- Front half of a painting robot's forearm. It holds two wrist motors and guides the paint hoses.
- Datum: rear joint face, on the roll axis; z forward, x toward the motors.
- Rear joint: 70 mm spigot, 4 mm high; six M5 × 25 screws on a 95 mm circle, the first 30 degrees from x, 14 mm beyond the face; 5 mm dowel at x = 46.
- Front face at z = 396.5 carries a gear case: M5 screws at (53, ±36), (117, ±38) and (118, ±13), 13 to 14 mm beyond the face; 5 mm dowels at (55, ±18).
- Motors: 40 mm square, at (88, ±30), up to 162 mm back from that face.
- Cover: 366 × 126 mm, six M4, leaning 10 degrees, from x = 65, z = 32. Its screws stand 9, 198 and 356 mm along it, 56.5 mm to each side of the middle.
- Leads arrive through a 52 mm bore behind. Hoses, a 25 mm bundle, enter from the side and leave forward on the axis; they must never share a room with the leads.
- Bending at the rear joint: 400 N m at the elbow drive's peak torque.
- 300 a year.

Hoses and leads both run near the roll axis, yet must stay apart. I cast the body round two cores that never meet. An 8 mm bulkhead lies across the pipe at 45 degrees: behind it the leads turn into the motor bay, and ahead of it the hoses come in by a window 44 mm wide and 120 mm long. The hose pipe has a 74 mm bore and a 7 mm wall.

The elbow and shoulder must lift this piece, so it is A356 aluminium. Sand casting suits closed rooms and 300 a year.

The bay is 112 mm wide inside. The two motors span 100 mm, which leaves 6 mm on each side. Its front wall is 22 mm thick, so the blind M5 threads stay closed.

At the rear joint, 400 N m pulls the most loaded screw with 4 × 400 / (6 × 0.095) = 2.8 kN. It has 14 mm of aluminium thread, 2.8 diameters. Both ends are milled, and the cover's leaning face is milled on an angle plate.

The part in build123d (millimetres):

```python
"""Forearm body. The rear joint face, the brief's datum, lies at z = 665 here, where the forearm's root ends."""

import math
from dataclasses import dataclass, replace
from functools import cache
from build123d import *

HERE = Location()
FLIP = Rot(180, 0, 0)
RADIAL = Location(Plane.YZ)
TURRET = Location(Plane.XZ)
DRAFT = math.tan(math.radians(1.5))
STOCK = 3  # on cast faces that are machined
LEAD = 0.6  # lead-in chamfer of seats and spigots
PITCH = {3: 0.5, 4: 0.7, 5: 0.8, 6: 1, 8: 1.25, 10: 1.5, 12: 1.75, 14: 2, 16: 2}
CLEAR = {3: 3.4, 4: 4.5, 5: 5.5, 6: 6.6, 8: 9, 10: 11, 12: 13.5, 14: 15.5, 16: 17.5}
SINK = {3: 6.5, 4: 8, 5: 10, 6: 11, 8: 15, 10: 18, 12: 20, 14: 24, 16: 26}
POINT = math.tan(math.radians(20))  # cone of a 140 degree drill


def polar(r, angle):
    return r * math.cos(math.radians(angle)), r * math.sin(math.radians(angle))


def circle_of(count, diameter, first=0):
    return tuple(polar(diameter / 2, first + 360 * k / count) for k in range(count))


def mirrored(*points):
    """The points and their images across the x axis."""
    return (*points, *((x, -y, *rest) for x, y, *rest in reversed(points)))


def cut(*tools):
    add(list(tools), mode=Mode.SUBTRACT)


def corner_points(profile):
    """The corners of a half section (r, z) or (r, z, chamfer)."""
    points = []
    for before, (r, z, *chamfer_size), after in zip(profile[-1:] + profile[:-1], profile, profile[1:] + profile[:1]):
        for other in (before, after) if chamfer_size else ():
            share = chamfer_size[0] / math.dist((r, z), other[:2])
            points.append((r + (other[0] - r) * share, z + (other[1] - z) * share))
        points += [] if chamfer_size else [(r, z)]
    return points


def half_section(profile):
    return Face(Wire.make_polygon([(r, 0, z) for r, z in corner_points(profile)]))


def turned(profile, at=HERE):
    return at * Solid.revolve(half_section(profile), 360, Axis.Z)


def rod(d, z0, z1, at=HERE):
    return at * Pos(0, 0, min(z0, z1)) * Solid.make_cylinder(d / 2, abs(z1 - z0))


def block(x0, x1, y0, y1, z0, z1, at=HERE):
    return at * Pos(x0, y0, z0) * Solid.make_box(x1 - x0, y1 - y0, z1 - z0)


def seat(steps, at=HERE):
    """A stepped bore, from its mouth inward: the mouth's z, then (diameter, floor) for each step. The mouth has a lead-in."""
    z, *steps = steps
    way, r = math.copysign(1, steps[0][1] - z), steps[0][0] / 2
    profile = [(0, z - way), (r + LEAD, z - way), (r + LEAD, z)]
    z += way * LEAD
    for d, floor in steps:
        profile += [(d / 2, z), (d / 2, floor)]
        z = floor
    return turned(profile + [(0, z)], at)


def corners(*points):
    """The corner circles (x, y, r) of a polygon (x, y, r) that runs anticlockwise; a hollow corner's r comes out negative."""
    circles = []
    for a, (x, y, r), b in zip(points[-1:] + points[:-1], points, points[1:] + points[:1]):
        u, v = Vector(a[0] - x, a[1] - y).normalized(), Vector(b[0] - x, b[1] - y).normalized()
        centre = Vector(x, y) + (u + v) * (r / abs(u.cross(v).Z))
        circles.append((centre.X, centre.Y, math.copysign(r, v.cross(u).Z)))
    return circles


def oblong(x0, x1, y0, y1, r):
    return corners((x0, y0, r), (x1, y0, r), (x1, y1, r), (x0, y1, r))


def band(circles, inset=0, z=0):
    """The outline of a band laid anticlockwise round circles (x, y, r), drawn in by inset."""
    if len(circles) == 1:
        return Pos(*circles[0][:2], z) * Wire.make_circle(circles[0][2] - inset)
    normals = []
    for (x, y, r), (x1, y1, r1) in zip(circles, circles[1:] + circles[:1]):
        angle = math.atan2(y1 - y, x1 - x) - math.acos((r - r1) / math.hypot(x1 - x, y1 - y))
        normals.append(Vector(math.cos(angle), math.sin(angle)))
    arcs = []
    for (x, y, r), m, n in zip(circles, normals[-1:] + normals[:-1], normals):
        kept = max(r - inset, min(r, 3)) if r > 0 else r - inset
        centre = Vector(x, y, z) - (m + n) * ((kept - r + inset) / (1 + m.dot(n)) if kept > r - inset else 0)
        arcs.append((centre + m * kept, Vector(-m.Y, m.X), centre + n * kept))
    return Wire([edge for (a, way, b), (c, *_) in zip(arcs, arcs[1:] + arcs[:1]) for edge in (Edge.make_tangent_arc(a, way, b), Edge.make_line(b, c))])


def prism(circles, z0, z1, at=HERE):
    return at * Solid.extrude(Face(band(circles, 0, z0)), (0, 0, z1 - z0))


def slab(circles, *levels, edge=0, inset=0, at=HERE):
    """A cast body that is widest at the first level and drafted toward one or two others, where its edges are rounded."""
    wide, *ends = levels
    solid = Solid.make_loft([band(circles, inset + abs(z - wide) * DRAFT, z) for z in sorted(levels)], ruled=True)
    if edge:
        solid = solid.fillet(edge, [e for e in solid.edges() if any(abs(e.center().Z - z) < 1e-4 for z in ends)])
    return at * solid


def gable(ridge, out, pull, half=300):
    """All that lies beyond a face which falls away by the draft to both sides of the parting."""
    ridge, out, pull = Vector(ridge), Vector(out).normalized(), Vector(pull)
    eaves = [ridge + pull * half * way - out * half * DRAFT for way in (1, -1)]
    side = out.cross(pull) * half
    return Solid.extrude(Face(Wire.make_polygon([p - side for p in (eaves[0], ridge, eaves[1], eaves[1] + out * 150, eaves[0] + out * 150)])), side * 2)


@dataclass(frozen=True)
class Bolts:
    """A group of screws: M size, length, places, the z under the heads and the z of the tapped face."""
    size: int
    length: int
    points: tuple
    seat: float
    face: float
    at: Location = None
    through: float = 0  # thickness of the tapped wall, where the thread goes through it
    fine: float = 0  # pitch, where it is not the coarse one

    def on(self, frame):
        return replace(self, at=frame * (self.at or HERE))

    def places(self, z):
        """A frame at each screw, at height z, with +z toward the head."""
        return [(self.at or HERE) * Pos(x, y, z) * (HERE if self.seat >= self.face else FLIP) for x, y in self.points]

    @property
    def pitch(self):
        return self.fine or PITCH[self.size]

    @property
    def thread(self):
        return self.through or math.ceil(self.length - abs(self.seat - self.face) + 1.5 * self.pitch)

    @property
    def drilled(self):
        return self.thread + math.ceil(2 * self.pitch)

    def passages(self, sink=0):
        """Clearance holes, with counterbores or spot faces that reach sink above the seat."""
        r, big, grip = CLEAR[self.size] / 2, SINK[self.size] / 2, abs(self.seat - self.face)
        top = [(r, 0), (big, 0), (big, sink), (0, sink)] if sink else [(r, 0.01), (0, 0.01)]
        return [turned([(0, -grip - 0.01), (r, -grip - 0.01), *top], at) for at in self.places(self.seat)]

    def tapped(self):
        r, core = self.size / 2, (self.size - self.pitch) / 2
        end = [] if self.through else [(core, -self.thread), (core, -self.drilled)]
        tip = -self.through if self.through else -self.drilled - core * POINT
        return [turned([(0, 0.01), (r, 0.01), (r, -self.thread), *end, (0, tip)], at) for at in self.places(self.face)]

    def threads(self):
        return [{"male": False, "d": self.size, "pitch": self.pitch, "from": list(at.position), "to": list((at * Pos(0, 0, -self.thread)).position)} for at in self.places(self.face)]


def reamed(d, points, face, floor, at=HERE):
    """Blind dowel holes; the drill goes 1 deeper than the reamer."""
    way, core = math.copysign(1, floor - face), d / 2 - 0.1
    profile = [(0, face - way * 0.01), (d / 2, face - way * 0.01), (d / 2, floor), (core, floor), (core, floor + way), (0, floor + way * (1 + core * POINT))]
    return [turned(profile, at * Pos(x, y)) for x, y in points]


GASKET = 1
COVER_WALL, COVER_EAR, COVER_INSET, NOTCH_R = 4, 5, 6.5, 5


@dataclass(frozen=True)
class Cover:
    """A cup with a notch for each screw. spots: each screw's x, y and the direction in which its notch opens."""
    outline: list
    high: float
    edge: float
    spots: tuple
    at: Location
    gasket: float = 0

    @property
    def bolts(self):
        return Bolts(4, 12, tuple(spot[:2] for spot in self.spots), COVER_EAR, -self.gasket)

    def shell(self, outside=None, room=None):
        """The casting's outside, with stock on the rim and on the ears, and its hollow, which ends in a print."""
        def slot(x, y, way, r):
            return [(x, y, r), (x + polar(20, way)[0], y + polar(20, way)[1], r + 2)]
        outside = outside or slab(self.outline, -STOCK, self.high, edge=self.edge)
        room = room or slab(self.outline, -STOCK, self.high - COVER_WALL, inset=COVER_WALL, edge=2.5)
        flare_out = -(self.high + 1 - COVER_EAR) * DRAFT
        notches = [slab(slot(*spot, NOTCH_R), self.high + 2, COVER_EAR + 1, inset=flare_out) for spot in self.spots]
        bosses = [slab(slot(*spot, NOTCH_R + COVER_WALL), self.high + 2, -STOCK - 2, inset=flare_out) for spot in self.spots]
        return outside.cut(*notches), room.cut(*bosses).fuse(slab(self.outline, -STOCK, -STOCK - 20, inset=COVER_WALL))


ROOT_FRONT = 665
ROOT_BORE = 52
ROOT_SPIGOT = (70, 4)
NECK_CIRCLE = 95
NECK_BOLTS = Bolts(5, 25, circle_of(6, NECK_CIRCLE, 30), ROOT_FRONT - 11, ROOT_FRONT)
DOWEL = (5, 12)
DOWEL_DEEP = 7
NECK_DOWEL = ((46, 0),)
COLLAR_R, COLLAR_END, PIPE_R, PIPE_WALL, PIPE_END = 54, 700, 44, 7, 990
BAY_HALF, BAY_START, BAY_END, BAY_BACK, BAY_FLOOR, BAY_WALL, END_WALL = 63, 690, 1061.5, 46, 54, 7, 22
SEAM_AT, SEAM_SLOPE, SEAM_LONG = (65, 0, 697), 10, 366
SEAM = Location(Plane(SEAM_AT, (math.sin(math.radians(SEAM_SLOPE)), 0, math.cos(math.radians(SEAM_SLOPE))), (math.cos(math.radians(SEAM_SLOPE)), 0, -math.sin(math.radians(SEAM_SLOPE)))))
LONG_SPOTS = tuple((x, way * (BAY_HALF - COVER_INSET), way * turn) for x, turn in ((9, 135), (198, 90), (SEAM_LONG - 10, 45)) for way in (-1, 1))
LONG_COVER = Cover(oblong(0, SEAM_LONG, -BAY_HALF, BAY_HALF, 5), 92, 5, LONG_SPOTS, SEAM * Pos(0, 0, GASKET), GASKET)
BULKHEAD, BULKHEAD_WALL = Pos(0, 0, 752) * Rot(0, -45, 0), 8  # a cast wall across the pipe parts the hoses before it from the leads behind it
LEAD_WINDOW, HOSE_WINDOW, HOSE_WINDOW_HALF = oblong(-20, 20, 714, 775, 12), oblong(-75, -15, 730, 850, 6), 22  # into the bay, and out on the far side
DRIVE_X = 88
MOTOR_WINDOW = oblong(DRIVE_X - 23.5, DRIVE_X + 23.5, -53.5, 53.5, 5)
CASE_LONG, CASE_FOOT, HOUSING_FLANGE = 46, 11, 11
WRIST_BOLTS = Bolts(5, 70, mirrored((53, 36), (117, 38)), BAY_END + CASE_LONG + HOUSING_FLANGE, BAY_END)
FOOT_BOLTS = Bolts(5, 25, mirrored((118, 13)), BAY_END + CASE_FOOT, BAY_END)  # short screws through the gear case's rear wall alone; they hold it while the wrist goes on
WRIST_DOWELS = mirrored((55, 18))
FOREARM_SEAT = (ROOT_FRONT, (ROOT_SPIGOT[0], ROOT_FRONT + ROOT_SPIGOT[1] + 1))


@cache
def forearm_form():
    pull = (0, 1, 0)
    trough = [(0, 0, PIPE_R), (BAY_BACK + 9, 10 - BAY_HALF, 10), (150, 5 - BAY_HALF, 5), (150, BAY_HALF - 5, 5), (BAY_BACK + 9, BAY_HALF - 10, 10)]
    nose = corners((BAY_BACK + 1.5, -BAY_HALF, 9), (155, -BAY_HALF, 5), (155, BAY_HALF, 5), (BAY_BACK + 1.5, BAY_HALF, 9), (BAY_BACK, 0, 60))
    with BuildPart() as form:
        add(prism(trough, BAY_START, PIPE_END + 1))
        cut(gable((0, 0, PIPE_END), (0, 0, 1), pull), gable((0, 0, BAY_START + 0.5), (0, 0, -1), pull))
        add(prism(nose, PIPE_END - 10, BAY_END + 5))
        add(turned([(0, ROOT_FRONT - 5), (COLLAR_R, ROOT_FRONT - 5), (COLLAR_R, COLLAR_END - 6), (PIPE_R - 2, COLLAR_END + 4), (0, COLLAR_END + 4)]))
        cut(gable((0, 0, ROOT_FRONT - 4), (0, 0, -1), pull), gable((0, 0, BAY_END + 4), (0, 0, 1), pull), SEAM * gable((SEAM_LONG / 2, 0, 4), (0, 0, 1), pull))
    return form.part


@cache
def forearm_rooms():
    """Two cores that never meet: the motor bay with the leads' way from the root, and the hoses' way from the far side to the wrist."""
    inside, bay = PIPE_R - PIPE_WALL, oblong(14, SEAM_LONG - 16, BAY_WALL - BAY_HALF, BAY_HALF - BAY_WALL, 8)
    with BuildPart() as inlet:
        add(turned([(0, ROOT_FRONT - 48), (ROOT_BORE / 2, ROOT_FRONT - 45), (ROOT_BORE / 2, COLLAR_END - 5), (inside, COLLAR_END + 8), (inside, 800), (0, 800)]))
        add(prism(LEAD_WINDOW, 10, BAY_FLOOR + 2, RADIAL))
        cut(block(-200, 200, -70, 70, -BULKHEAD_WALL / 2, 200, BULKHEAD))
    with BuildPart() as leads:
        add(prism(bay, -90, 6, SEAM))
        cut(block(-60, BAY_FLOOR, -70, 70, 600, 1100), block(0, 150, -70, 70, BAY_END - END_WALL, 1100))
        cut(*(rod(12, -13, 8, SEAM * Pos(p)) for p in LONG_COVER.bolts.points))
        add([prism(bay, 2, 32, SEAM), inlet.part])
    with BuildPart() as hoses:
        add(turned([(0, COLLAR_END), (inside, COLLAR_END), (inside, PIPE_END + 28), (0, PIPE_END + 31)]))
        add(slab(HOSE_WINDOW, 0, -HOSE_WINDOW_HALF, HOSE_WINDOW_HALF, edge=5, at=TURRET))
        cut(block(-200, 200, -70, 70, -200, BULKHEAD_WALL / 2, BULKHEAD))
    return leads.part, hoses.part


with BuildPart() as body:
    add(forearm_form())
    cut(*forearm_rooms())
    cut(block(-30, 400, -70, 70, 0, 20, SEAM), rod(2 * COLLAR_R + 4, ROOT_FRONT - 10, ROOT_FRONT), block(30, 150, -70, 70, BAY_END, BAY_END + 10))
    cut(seat(FOREARM_SEAT), prism(MOTOR_WINDOW, BAY_END - END_WALL - 2, BAY_END))
    cut(*NECK_BOLTS.tapped(), *WRIST_BOLTS.tapped(), *FOOT_BOLTS.tapped(), *LONG_COVER.bolts.on(LONG_COVER.at).tapped())
    cut(*reamed(DOWEL[0], WRIST_DOWELS, BAY_END, BAY_END - DOWEL_DEEP), *reamed(DOWEL[0], NECK_DOWEL, ROOT_FRONT, ROOT_FRONT + DOWEL_DEEP))

result = body.part
```
